Design the cover that closes the gap where a steel dust strip rises over a moving slider. Sizes in mm, from the slider's centre and the rail's foot.

Two tool pads, 45 long, stand from 17 to 24.8 either side of centre, from height 43.2 to 54.3. Each pad's ends have a groove from height 47.7 to 50.1, 1.5 deep. Between the pads is a bridge, 21 long, its top at 47.6. The strip is 30 wide. Its top crests at 49.9 over the centre and settles to 42.3 at 39 fore and aft, where it should be laid flat again.

Stay below the tool face at 54.3, within 44 fore and aft and within 24.8 either side: the slider passes sensors that stand 25.4 from the centre on one side and reach up to 48.6. The strip pushes up with 2 to 3 N. The cover must come off by hand for strip changes. Dusty, dry air; 1,500 a year.

Snap arms and a face that may touch the strip make acetal the choice, injection moulded with 1.5 mm general walls.

The cover is 74 long with a crown of 90 mm radius. The crown's underside is at 51.1, 1.2 mm over the strip's crest, and the highest point, at 52.7, stays under the tool face. At each nose a round presser of 2 mm radius, 35.4 from the centre, hangs 0.2 mm above the flat strip's surface and lays it down.

Four tabs catch 0.5 mm into the pads' grooves. Each stands on its own arm, 0.8 thick and about 5.3 long, in a window that gives it room to bend. Snapping on strains the arm by 3 x 0.8 x 0.5 / (2 x 5.3²), about 2%. The tabs' upper faces lie at 50 degrees to the pull, so a firm tug releases them.

Two short legs end 0.15 mm above the bridge and stop the cover from being pushed down on to the strip.

The model, in build123d:

```python
"""Slider cover."""

from math import radians, tan
from build123d import *

WIDTH = 50
TOP = 42.2
DRAFT = 1
PAD_TOP, PAD_LOW, PAD_IN, PAD_L = 54.3, 43.2, 17, 45
PAD_OUT = WIDTH / 2 - 0.2  # it has to clear the sensors
CATCH_Z = 47.7
CATCH_H = 2.4
BRIDGE_Z = 47.6
HOOD_L, HOOD_CORNER, HOOD_R, CROWN, RIB_IN, RIB_TOP, RIB_L, TAB_W, TAB_X = 74, 10, 90, 52.6, 10.8, 52.7, 46.4, 3.6, 20.5
HOOD_WALL, HOOD_PLAY, OVERTRAVEL, PRESSER_GAP, PRESSER_R, PRESSER_Y = 1.5, 0.2, 0.15, 0.2, 2, 35.4
BARB, ARM_T, ARM_FOOT, ARM_ROOM = 0.5, 0.8, 1, 1  # each tab stands on a springy arm, in a window of its own
RETURN_ANGLE = 50  # the tabs let go when the cover is pulled up by hand
ARM_Y = PAD_L / 2 + HOOD_PLAY
WINDOW_Y = ARM_Y + ARM_T + ARM_ROOM
BARB_Z, BARB_LAND = CATCH_Z + CATCH_H - BARB / tan(radians(RETURN_ANGLE)), 0.3
STRIP_W = 30
STRIP_T = 0.1


def grid(a, b):
    return [(i * a / 2, j * b / 2) for i, j in ((1, 1), (-1, 1), (-1, -1), (1, -1))]


def outline(corners):
    """A polygon through (x, y) or (x, y, radius)."""
    with BuildSketch() as sketch:
        Polygon(*[c[:2] for c in corners], align=None)
        for x, y, r in [c for c in corners if len(c) == 3]:
            fillet(sketch.vertices().sort_by_distance((x, y, 0))[0], r)
    return sketch.sketch


def hood(inset):
    """The slider cover as a solid arch, or with an inset the room under it."""
    with BuildPart() as part:
        with BuildSketch(Plane.XY.offset(PAD_LOW)):
            RectangleRounded(2 * (PAD_OUT - inset), HOOD_L - 2 * inset, HOOD_CORNER - inset)
        extrude(amount=PAD_TOP - PAD_LOW, taper=DRAFT)
        with Locations((0, 0, CROWN - HOOD_R)):
            Cylinder(HOOD_R - inset, 2 * WIDTH, rotation=(0, 90, 0), mode=Mode.INTERSECT)
        if not inset:
            fillet(part.faces().sort_by(Axis.Z)[-1].edges(), 1)
    return part.part


def catch_arm():
    """A foot, an upright arm, and a tab with a lead-in that snaps into the groove in a pad's end."""
    tip, back, foot = PAD_L / 2 - BARB, ARM_Y + ARM_T, PAD_LOW + ARM_FOOT
    top = BARB_Z + (BARB + HOOD_PLAY) / tan(radians(RETURN_ANGLE))
    with BuildPart() as part:
        with BuildSketch(Plane.YZ):
            add(outline([(ARM_Y, top), (tip, BARB_Z), (tip, BARB_Z - BARB_LAND), (ARM_Y, BARB_Z - 1.7), (ARM_Y + 0.05, PAD_LOW),
                         (WINDOW_Y + 0.5, PAD_LOW), (WINDOW_Y + 0.5, foot), (back + 0.05, foot, 0.4), (back - 0.05, top)]))
        extrude(amount=TAB_W, both=True)
        with BuildSketch(Plane.XY.offset(PAD_LOW)):
            Rectangle(TAB_W + 0.1, HOOD_L)
        extrude(amount=PAD_TOP - PAD_LOW, taper=DRAFT / 2, mode=Mode.INTERSECT)
    return part.part


rib_w, rib_x = PAD_IN - HOOD_PLAY - RIB_IN, (PAD_IN - HOOD_PLAY + RIB_IN) / 2
with BuildPart() as part:
    add(hood(0))
    with BuildSketch(Plane.XY.offset(RIB_TOP)), Locations((rib_x, 0), (-rib_x, 0)):
        Rectangle(rib_w - 0.2, RIB_L - 0.2)
    extrude(amount=-4, taper=-DRAFT)
    add(hood(HOOD_WALL), mode=Mode.SUBTRACT)
    with BuildSketch(Plane.XY.offset(RIB_TOP - HOOD_WALL)), Locations((rib_x, 0), (-rib_x, 0)):  # ribs cored out
        Rectangle(rib_w - 2 * HOOD_WALL, RIB_L - 2 * HOOD_WALL)
    extrude(amount=-4, taper=-DRAFT, mode=Mode.SUBTRACT)
    with BuildSketch(Plane.XY.offset(PAD_LOW)), Locations(*grid(2 * PAD_IN + 6, 2 * WINDOW_Y + 1.2)):  # walls that carry the arms
        Rectangle(7, 1.6)
    extrude(amount=5, taper=-DRAFT)
    with BuildSketch(Plane.XY.offset(PAD_LOW)):  # openings for the pads and arms
        with Locations((PAD_IN + 5, 0), (-PAD_IN - 5, 0)):
            Rectangle(10, 2 * ARM_Y)
        with Locations((PAD_IN + 3.2, 0), (-PAD_IN - 3.2, 0)):
            Rectangle(6.4, 2 * WINDOW_Y)
    extrude(amount=PAD_TOP - PAD_LOW, taper=-DRAFT, mode=Mode.SUBTRACT)
    with Locations(*[Location((x, 0, 0), (0, 0, a)) for x in (TAB_X, -TAB_X) for a in (0, 180)]):
        add(catch_arm())
    with BuildSketch(Plane.XY.offset(BRIDGE_Z + OVERTRAVEL)), Locations((PAD_IN - 0.8, 0), (0.8 - PAD_IN, 0)):  # legs stop on the bridge
        Rectangle(0.9, 14)
    extrude(amount=3.5, taper=-DRAFT)
    with BuildSketch(Plane.YZ):  # round pressers lay the strip flat again
        with Locations(*[(y, TOP + STRIP_T + PRESSER_GAP + PRESSER_R) for y in (PRESSER_Y, -PRESSER_Y)]):
            Circle(PRESSER_R)
        with Locations((0, PAD_LOW)):
            Rectangle(HOOD_L - 0.2, 2 * HOOD_WALL - 0.2, mode=Mode.INTERSECT)
    extrude(amount=STRIP_W / 2 - 1.5, both=True)

result = part.part
```
